Forty a year of a floor for a sealed electrical box. The box's front and side walls are one folded 1.5 mm sheet, 310 mm wide outside, with an inside bend radius of 1.5 mm. The floor closes its lower end.

Heights z run from the outer face of the front wall toward the lid; y is from the middle.

- Fits between the side walls, 307 mm apart, and is welded to them and the front wall all round.
- At z 120 it must continue the gasket seat of the side walls: a flat strip for a gasket 10 mm wide, whose outer edge lies 3 mm inside the floor's outer face.
- Four M6 screws come from below, at y ±110, z 30 and 90, and hold the whole box, under 10 kg. Nobody can reach inside with a spanner.
- Dust must stay out.

The gasket decides the shape. I turn the free edge inward by 13 mm: the outside of the bend uses up 3 mm, and the remaining 10 mm is the flat seat, level with the walls' own. But the side walls turn outward to form their seat, and the outside of that bend takes 3 mm too. This leaves a groove 3 mm wide, as deep as the sheet is thick, right across the seat at each end of the lip, and if it stayed open, dust could pass under the gasket there. A wider lip can't close it, for after 0.4 mm its lower edge meets the wall's bend. So I have both grooves filled by TIG welding with filler rod until the weld stands proud, and ground flush with the seat before the box is coated. The weld has only those 0.4 mm to bridge at the bottom.

The sheet is 1.5 mm DC01 like the walls, so the seam joins equal thicknesses. It is 307 mm wide, and the two corners at the front wall are rounded 1.5 mm to lie in the wall's bends. Four 8.7 mm holes take pressed-in M6 nuts, so the box is screwed down from below with no one holding a nut. Laser and one bend make it, and it is coated once it is welded in.

CAD program (CadQuery, mm):

```python
"""Box floor. x runs down from the middle of the box's height, 290 mm, so the outer face is at x 145; y and z are as in the brief."""

import cadquery as cq

BOX_H = 290
BOX_W = 310
BOX_D = 120
BOX_T = 1.5
BOX_R = 1.5
BOX_LIP = 13
BOX_BOLTS = [(y, BOX_D * k) for y in (-110, 110) for k in (0.25, 0.75)]
CLINCH = {4: (5.4, 7.9, 2), 6: (8.7, 11, 4)}

# The lip ends 3 mm short of the side walls' flat seat; the groove between is filled with weld, and ground flush before coating.
BOX_IN = BOX_W / 2 - BOX_T
outer = BOX_H / 2
inner = outer - BOX_T
bend = BOX_R + BOX_T

end = (
    cq.Workplane("XZ")
    .moveTo(outer, BOX_T)
    .lineTo(outer, BOX_D - bend)
    .tangentArcPoint((outer - bend, BOX_D), relative=False)
    .lineTo(outer - BOX_LIP, BOX_D)
    .lineTo(outer - BOX_LIP, BOX_D - BOX_T)
    .lineTo(inner - BOX_R, BOX_D - BOX_T)
    .tangentArcPoint((inner, BOX_D - bend), relative=False)
    .lineTo(inner, BOX_T)
    .close()
    .extrude(BOX_IN, both=True)
    .edges("|X")
    .edges("<Z")
    .fillet(BOX_R)
)

nuts = (
    cq.Workplane("YZ", origin=(inner, 0, 0))
    .pushPoints(BOX_BOLTS)
    .circle(CLINCH[6][0] / 2)
    .extrude(BOX_T)
)

result = end.cut(nuts)
```
